- Carries the torque of a mower's drive axle into a wheel rim of soft plastic (PP)
- Peak torque 12 N·m, in both directions
- Datum: the end of the axle's seal sleeve (12 × 16), against which the part is clamped; distances outward in mm
- Axle: 12 in diameter, two flats 10 apart, from 0 to 27.5; M10 beyond
- Rim: hexagonal socket, 22.1 across flats where it meets the web, about 25 deep
- Rim web: from 28 to 31, with a 16.3 hole
- An M10 nut on a 20 mm washer clamps the stack with about 5 kN; the rim must not carry that force
- Always wet in season
- 40,000 a year

The rim is the weak partner. A hexagon of 22 mm across flats presses on it with about 8 MPa at 12 N·m, averaged along its length. The axle's own flats would press with some 65 MPa, more than PP bears. On the steel side, the two flats see about 60 MPa.

The hexagon is 28 mm long. A round nose of 16 mm diameter goes on for 3 mm, through the web and flush with its outer face. The washer seats on this nose, so the nut's force runs through steel to the sleeve and the plastic is only held in place.

The bore is 12.1 mm with flats 10.15 mm apart, for a sliding fit. Apart from a small bevel at the hexagon's outer end, every section is constant along the axis or steps down once, which suits pressing from powder: hexagon, nose and flatted bore come out finished, with no milling. Stainless powder answers the wet.

CAD program (CadQuery, mm):

```python
"""Wheel adapter. From the axle's flats to the rim's hexagon; the nut seats on its nose, and clamps it and the seal's sleeve against the bearing."""

import math
import cadquery as cq

WALL = 3.0
WHEEL_X = 195.0
WEB_Z = 27.0
HEX_AF = 22.0
JOURNAL = 12.0
BEARING_W = 8.0
BEARING_Z = (5.0, 21.0)
FLATS = 10.0
CARTRIDGE_X = 156.0
SLEEVE_L = 9.0
SLEEVE_Z = BEARING_Z[1] + BEARING_W
ADAPTER_L, ADAPTER_BORE = WHEEL_X + WEB_Z - CARTRIDGE_X - SLEEVE_Z - SLEEVE_L, (JOURNAL + 0.1, FLATS + 0.15)
ADAPTER_NOSE = 16.0   # it passes through the rim's web and takes the nut's preload


def flatted(d, flats, z0, z1):
    """A round with two flats, square to x."""
    flat = cq.Workplane("XY", origin=(0, 0, z0)).rect(flats, 2 * d).extrude(z1 - z0)
    return cq.Workplane("XY", origin=(0, 0, z0)).circle(d / 2).extrude(z1 - z0).intersect(flat)


def hexagon(flats, r, z0, z1):
    """A hexagonal bar with rounded corners and two flats square to x."""
    return (
        cq.Workplane("XY")
        .transformed(offset=(0, 0, z0), rotate=(0, 0, 30))
        .polygon(6, 2 * flats / math.sqrt(3))
        .extrude(z1 - z0)
        .edges("|Z")
        .fillet(r)
    )


# the hexagon's top steps in by 0.25 and is bevelled
top = hexagon(HEX_AF - 0.5, 1.25, ADAPTER_L - 1, ADAPTER_L).faces(">Z").edges().chamfer(0.5)
nose = cq.Workplane("XY", origin=(0, 0, ADAPTER_L - 1)).circle(ADAPTER_NOSE / 2).extrude(WALL + 1)

adapter = (
    hexagon(HEX_AF, 1.5, 0, ADAPTER_L - 0.5)
    .union(top)
    .union(nose)
    .cut(flatted(*ADAPTER_BORE, -1, ADAPTER_L + WALL + 1))
)

result = adapter
```
